This is the central chamber of a hand-operated right-angle vacuum valve. A poppet comes down inside it and seals on its floor. Heights are from the chamber's underside.

- Seat plane at 4.0 mm, on the axis. The poppet is 34 mm across, with an O-ring on a 28 mm circle, and rises 17 mm.
- Below: a tube 25.4 mm outside, 23 mm bore, welded on the axis.
- Above: a flange whose socket takes a 41 mm round end at 38.5 mm; flange bore 38 mm.
- Side: a tube on an axis at 18.6 mm. Its end is a round patch 27.9 mm across, curved to 41 mm outside and 38 mm inside, with two flat feet 14 mm from the chamber's axis.
- Seat thrust up to 1.6 kN; 1 bar from outside.
- High vacuum, baked to 150 °C. Welds are made from inside, without filler.
- 3,000 a year.

The seat must be square to the chamber and free of joints, so I turn the shell as one cup in 304L, with the floor as the seat. At 1.6 kN the seal circle carries 18 N/mm, 5 mm inside the wall. Taken as a cantilever 4 mm thick, the floor sees 6 × 91 / 16 = 34 MPa, which is low.

Welding will move the floor. The seat is therefore skimmed afterwards, 35.5 mm across and 0.3 mm below the floor round it, which leaves room for the 34 mm poppet. The edge of its 23 mm bore is broken by 0.3 mm.

A socket 1 mm deep in the underside centres the lower tube. The side window is a 28 mm round hole, milled only as far in as 14 mm from the axis. That leaves a small ledge on each side, so the tube's feet set its depth without a fixture. The window's lower edge just clears the floor.

The model, in build123d:

```python
"""Shell."""

from build123d import *

TUBE_D, BORE = 25.4, 23
ELBOW = 53
EDGE, FIT = 0.3, 0.1  # broken edges; play in sockets and guides
CLAMP_H = 17
GROOVE_W = 9.8
FACE_Z = (CLAMP_H - GROOVE_W) / 2  # the valve's bottom port face, above the underside of the pipe clamp round it
SHELL_D, SHELL_BORE, SHELL_Z, SHELL_ROUND = 41, 38, 38, 1
PORT_Z = FACE_Z + ELBOW
SADDLE_D = 28
SADDLE_STOP = 14  # from the shell's axis to the ledges that the side tube stands on
SEAT_D, SEAT_T, SEAT_SKIM, SOCKET = 35.5, 4, 0.3, 1  # the seat is skimmed into the shell's floor after welding
TOP_Z = 75.5
SHELL_L = TOP_Z + SOCKET - SHELL_Z


def rim(part, d, z):
    """The round edges of diameter d at height z."""
    return [e for e in part.edges().filter_by(GeomType.CIRCLE) if abs(e.radius - d / 2) < 1e-4 and abs(e.arc_center.Z - z) < 1e-4]


def barrel(d, z0, z1, mode=Mode.ADD):
    """A cylinder on the z axis from z0 to z1."""
    add(Solid.make_cylinder(d / 2, z1 - z0, Plane.XY.offset(z0)), mode=mode)


with BuildPart() as shell:
    barrel(SHELL_D, 0, SHELL_L)
    fillet(rim(shell, SHELL_D, 0), SHELL_ROUND)
    barrel(SHELL_BORE, SEAT_T + SEAT_SKIM, SHELL_L, Mode.SUBTRACT)
    barrel(SEAT_D, SEAT_T, SHELL_L, Mode.SUBTRACT)
    barrel(BORE, 0, SEAT_T, Mode.SUBTRACT)
    barrel(TUBE_D + FIT, 0, SOCKET, Mode.SUBTRACT)
    chamfer(rim(shell, BORE, SEAT_T), EDGE)
    with BuildSketch(Plane.YZ.offset(-SADDLE_STOP)), Locations((0, PORT_Z - SHELL_Z)):
        Circle(SADDLE_D / 2)
    extrude(amount=-SHELL_D, mode=Mode.SUBTRACT)

result = shell.part
```
